When a vacuum interrupter breaks 31.5 kA, metal vapour flies off its contacts, and a shield must catch it before it coats the ceramic tube that insulates 12 kV and 75 kV impulses. Measured from mid-height, the tube is 80 mm in bore and ends 70 mm up and down; its only hold for the shield is an inner ridge at mid-height, 74 mm in bore and 8 mm wide at the crest, with 45 degree flanks. The 56 mm contacts part from 5 mm above to 5 mm below, and their backs then lie 27 mm up and down; a 25 mm stem, fitted later from above, holds the upper one, and a 55 mm bellows cover rises to 26 mm below. The shield touches neither live end, goes through the brazing furnace and then stays in high vacuum; 4,500 a year.

The shield has to hang on the ceramic alone, inside a sealed vacuum. I draw it as a cup from 1 mm 304L, which stands the brazing heat. The blank is more than twice the cup's diameter, so it takes several draws.

At 73.2 mm outside, the cup slides through the 74 mm ridge. A bead is then rolled out on either side of the ridge. The beads measure about 77 mm, so they overlap the ridge by 1.5 mm all round and still clear the tube's bore by as much.

The beads need room to grow in the furnace too. Heated by 780 degrees, the steel outgrows the ceramic by 0.8%, or 0.3 mm in radius, and that takes up 0.27 mm along the axis between each bead and the ridge's sloping flank. Beads rolled close to the flanks, only 0.04 mm off, would jam on the ridge, and strain it or be bent loose. So each bead stands 0.44 mm off its flank, and 0.17 mm of that is left in the heat. Cold, the shield rests 0.44 mm low on the ridge, still well clear of both live ends.

The floor lies 45 mm above mid-height. Its 52 mm hole lets the stem through with 13.5 mm to spare, but is smaller than the 56 mm contact, so vapour that shoots up past the contact's edge meets the floor. The open rim reaches 33 mm below mid-height. It is curled inward to a 2 mm radius, because a bare sheet edge beside the moving contact would concentrate the field.

The model, in build123d:

```python
"""Arc shield. A bead is rolled out on either side of the envelope's ridge, and the rim is curled in.

Drawn upside down: the floor's outer face lies on z = 0, the tube's mid-height at z = 45 and the open rim at z = 78.
"""

import math
from build123d import *

CUT = Mode.SUBTRACT


def polar(radius, angle, centre=(0, 0)):
    return (centre[0] + radius * math.cos(math.radians(angle)), centre[1] + radius * math.sin(math.radians(angle)))


def heading(a, b):
    return math.degrees(math.atan2(b[1] - a[1], b[0] - a[0])) % 360


BOTTLE_Z = (365, 505)
RIDGE_D, RIDGE_H, ARC_SHIELD_Z, SHIELD_SHEET, SHIELD_PLAY, SHIELD_BEAD, SHIELD_CURL = 74, 8, (402, 480), 1, 0.8, 2.5, 240  # the play lets the shield grow in the furnace; half of it also parts each bead from the ridge's flank
CUP_D, CUP_H, CUP_RADIUS, CUP_HOLE = RIDGE_D - SHIELD_PLAY, ARC_SHIELD_Z[1] - ARC_SHIELD_Z[0], 8, 52


def outline(*corners):
    """A face through corners (x, y) or (x, y, radius)."""
    points, ends, edges = [Vector(*c[:2]) for c in corners], [], []
    for k, corner in enumerate(corners):
        here = points[k]
        if len(corner) < 3 or not corner[2]:
            ends.append((here, None, here))
            continue
        back, on = (points[k - 1] - here).normalized(), (points[(k + 1) % len(points)] - here).normalized()
        half = math.radians(back.get_angle(on)) / 2
        run = corner[2] / math.tan(half)
        ends.append((here + back * run, here + (back + on).normalized() * corner[2] * (1 / math.sin(half) - 1), here + on * run))
    for k, (first, middle, last) in enumerate(ends):
        if (first - ends[k - 1][2]).length > 1e-6:
            edges.append(Edge.make_line(ends[k - 1][2], first))
        if middle is not None:
            edges.append(Edge.make_three_point_arc(first, middle, last))
    face = Face(Wire(edges))
    return face if face.normal_at().Z > 0 else -face


def sheet_side(line, t, hand, radius):
    """The corners of the left (hand 1) or right side of a sheet that is bent along its middle line."""
    ways = [heading(a, b) for a, b in zip(line, line[1:])]
    corners = [polar(t / 2, ways[0] + 90 * hand, line[0])]
    for point, before, after in zip(line[1:], ways, ways[1:]):
        turn = (after - before + 180) % 360 - 180
        corners.append((*polar(t / 2 / math.cos(math.radians(turn / 2)), before + turn / 2 + 90 * hand, point), radius if turn * hand > 0 else radius + t))
    return corners + [polar(t / 2, ways[-1] + 90 * hand, line[-1])]


def folded(t, *line, radius=None):
    """The section of a bent sheet; the inside radius is one thickness unless given."""
    return outline(*sheet_side(line, t, 1, radius or t), *sheet_side(line, t, -1, radius or t)[::-1])


def drawn_cup(outer, high, thick, radius, hole):
    """Its bottom lies on z = 0."""
    wall = (outer - thick) / 2
    with BuildPart() as piece:
        revolve(Plane.XZ * folded(thick, (hole / 2, thick / 2), (wall, thick / 2), (wall, high), radius=radius), Axis.Z)
    return piece.part


t, wall, ridge = SHIELD_SHEET, (CUP_D - SHIELD_SHEET) / 2, ARC_SHIELD_Z[1] - sum(BOTTLE_Z) / 2
root, plain, rim = (RIDGE_H + t / 2) / 2, ridge - 2 * RIDGE_H, CUP_H - 2 * t
beads = [(wall + SHIELD_BEAD * (k % 2), ridge + s * (root + k * SHIELD_BEAD)) for s in (-1, 1) for k in (0, 1, 2)[::s]]
with BuildPart() as shield:
    add(drawn_cup(CUP_D, plain, t, CUP_RADIUS, CUP_HOLE))
    with BuildSketch(Plane.XZ):
        with Locations((wall - 1.5 * t, rim)):
            Circle(2 * t)
            Circle(t, mode=CUT)
            add(outline((0, 0), polar(6 * t, SHIELD_CURL), (6 * t, 0)), mode=CUT)
        add(folded(t, (wall, plain), *beads, (wall, rim)))
    revolve(axis=Axis.Z)

result = shield.part
```
